This part lies between a toy's lit button and the circuit board behind it. It throws the lamps' light forward, places the board and ends the button's stroke.
- Datum: the board's front face; distances forward from it, x from the middle, z up from the table.
- Two bosses, 5.2 mm across, end 1.2 mm in front of the board at x = ±20.5, z = 26. Screws of 2.6 mm run through into them.
- Board: 1.6 mm locating holes at x = ±15.5, z = 29.4.
- Lamps with 3.8 mm flanges at (±11.5, 38.5) and (0, 19); a 10 mm rubber key at (0, 32).
- Button: a rounded triangle, 37.8 × 34.4 mm, z 12 to 46, with side walls of 1.8 mm. Its rear edge rests 5.4 mm in front of the board and must stop after 1.5 mm.
- Push on the button: 110 N.
- 60,000 a year.

One injection moulding in yellow ABS does all three jobs; the colour reflects the amber light forward.

It is a tray with the button's own outline. Its rim stands 3.9 mm off the board, which gives the 1.5 mm stroke. The wall is about 1.85 mm thick there, to match the button's side. Round some 107 mm of rim that is 198 mm², so an even push of 110 N makes 0.6 MPa; a push on one corner loads less of the rim.

The 1.2 mm floor fills the space between bosses and board. Two ears, 8 mm wide, lie under the board's screws, so the cup needs no fixings of its own. A collar 1 mm high on each ear centres on its boss, with a flared mouth to find it.

Two pointed pins on the back enter the board's holes. The floor has 4.3 mm openings for the lamps and one of 10.6 mm for the key, which stand on the board itself.

The model, in CadQuery:

```python
"""Light cup. The board's front face lies at y = -8.8, and forward is -y; x and z are the brief's."""

import math
import cadquery as cq

RIB = 1.2
DRAFT, BUTTON_DRAFT = 0.5, 1  # degrees: on the outside of the collars; on the outside of the tray
LEAN, BUTTON_LEAN = (math.tan(math.radians(angle)) for angle in (DRAFT, BUTTON_DRAFT))
STROKE = 1.5
FLANGE_T = 1.2
CAP_SIDE = 1.8
BELLY_HALF = [(2.3, 12.7), (4.9, 14.9), (10, 20.2), (14.8, 26.6), (18, 33), (18.8, 38.2), (17.1, 41.8), (12.9, 44.5), (7, 45.8)]
BELLY = [(0, 11.9), *BELLY_HALF, (0, 46.1), *[(-x, z) for x, z in reversed(BELLY_HALF)]]
BELLY_SEAT = -15.4
BELLY_KEY_Z = 32
DOME_D = 10.0
SHELL_BOSS = (5.2, 2.0)
WELL_RIM = 1.0
PIN_D = 1.4
PIN_H = 2.8
MAIN_Y, MAIN_SCREW, MAIN_HOLE, MAIN_PIN = -8.8, (20.5, 26), 2.9, (15.5, 29.4)
LEDS = [(-11.5, 38.5), (11.5, 38.5), (0, 19)]
CUP_T, CUP_EAR_W, LED = 1.2, 8.0, (3.8, 3.0, 5.2)  # LED: flange, lens, height


def through(rows, count, closed=False):
    """count rows at even steps along a fair curve through the given ones."""
    rows = [*rows, rows[0]] if closed else list(rows)
    steps = [math.dist(a[:4], b[:4]) for a, b in zip(rows, rows[1:])]
    rates = [[(v - u) / h for u, v in zip(a, b)] for a, b, h in zip(rows, rows[1:], steps)]
    slopes, last = [*rates, rates[-1]], len(steps)
    for _ in range(30):
        for k in range(not closed, last):
            g, h = steps[k - 1], steps[k]
            slopes[k] = [(h * (3 * p - a) + g * (3 * q - b)) / (2 * (g + h)) for p, q, a, b in zip(rates[k - 1], rates[k], slopes[(k - 1) % last], slopes[k + 1])]
        if closed:
            slopes[last] = slopes[0]
        else:
            slopes[0], slopes[last] = ([(3 * r - s) / 2 for r, s in zip(rates[i], slopes[j])] for i, j in ((0, 1), (-1, -2)))
    out = []
    for i in range(count):
        s, k = i * sum(steps) / (count - (not closed)), 0
        while k < last - 1 and s > steps[k]:
            s, k = s - steps[k], k + 1
        t, h = s / steps[k], steps[k]
        out.append([(1 + 2 * t) * (1 - t) ** 2 * a + t * (1 - t) ** 2 * h * p + t * t * (3 - 2 * t) * b + t * t * (t - 1) * h * q for a, b, p, q in zip(rows[k], rows[k + 1], slopes[k], slopes[k + 1])])
    return out


def inset(outline, by):
    """A closed outline, drawn anticlockwise, moved inward."""
    ways = [cq.Vector(a[1] - b[1], b[0] - a[0], 0).normalized() for a, b in zip([outline[-1], *outline], [*outline[1:], outline[0]])]
    return [(u + by * w.x, v + by * w.y) for (u, v), w in zip(outline, ways)]


def lofted(rings):
    wires = [cq.Wire.assembleEdges([cq.Edge.makeSpline(ring, periodic=True, parameters=list(range(len(ring) + 1)))]) for ring in rings]
    return cq.Workplane(obj=cq.Solid.makeLoft(wires))


def drawn(outline, y0, y1, grown=0.0, lean=BUTTON_LEAN):
    """A prism along y, grown all round at y0, that narrows toward y1 by its draft."""
    return lofted([[cq.Vector(x, y, z) for x, z in inset(outline, abs(y - y0) * lean - grown)] for y in (y0, y1)])


def post(x, z, tip, root, d, lean=LEAN):
    """A round post along y, d across at its tip, that widens toward its root."""
    length = abs(root - tip)
    return cq.Workplane(obj=cq.Solid.makeCone(d / 2, d / 2 + length * lean, length, cq.Vector(x, tip, z), cq.Vector(0, root - tip, 0)))


def collar(x, z, face, rim, boss_d):
    """A ring on a face, which centres on the top of a boss."""
    way = math.copysign(1, rim - face)
    return post(x, z, rim, face, boss_d + 2 * RIB).cut(post(x, z, face, rim + way * 0.1, boss_d + 0.2, 0.15 / abs(rim - face)))


def pin(x, z, face):
    """A pointed pin that locates a board."""
    return (
        cq.Workplane("XY", origin=(x, face, z))
        .polyline([(0, 0), (PIN_D / 2, 0), (PIN_D / 2, PIN_H - 0.6), (PIN_D / 2 - 0.25, PIN_H), (0, PIN_H)])
        .close()
        .revolve(360, (0, 0, 0), (0, 1, 0))
    )


def at_depth(y):
    """The plane across y in which a sketch has the toy's x and z; it faces the front."""
    return cq.Workplane("XZ", origin=(0, y, 0))


def both(places):
    return [(side * x, *rest) for x, *rest in places for side in (1, -1)]


BELLY_OUTLINE = through(BELLY, 80, closed=True)


def make_light_cup():
    """A reflecting tray, which centres on the bosses and locates the main board. Its rim ends the belly button's stroke."""
    rim, floor = BELLY_SEAT + FLANGE_T + STROKE, MAIN_Y - CUP_T
    ears = at_depth(MAIN_Y).center(0, MAIN_SCREW[1]).slot2D(2 * MAIN_SCREW[0] + CUP_EAR_W, CUP_EAR_W).extrude(CUP_T)
    cup = (
        drawn(BELLY_OUTLINE, MAIN_Y, rim, 0.2)
        .union(ears)
        .cut(drawn(BELLY_OUTLINE, rim - 0.5, floor, 0.1 - CAP_SIDE, 0.03))
    )
    for places, d in ((both([MAIN_SCREW]), MAIN_HOLE), (LEDS, LED[0] + 0.5), ([(0, BELLY_KEY_Z)], DOME_D + 0.6)):
        cup = cup.cut(at_depth(MAIN_Y).pushPoints(places).circle(d / 2).extrude(CUP_T))
    for x, z in both([MAIN_SCREW]):
        cup = cup.union(collar(x, z, floor, floor - WELL_RIM, SHELL_BOSS[0]))
    for x, z in both([MAIN_PIN]):
        cup = cup.union(pin(x, z, MAIN_Y))
    return cup


result = make_light_cup()
```
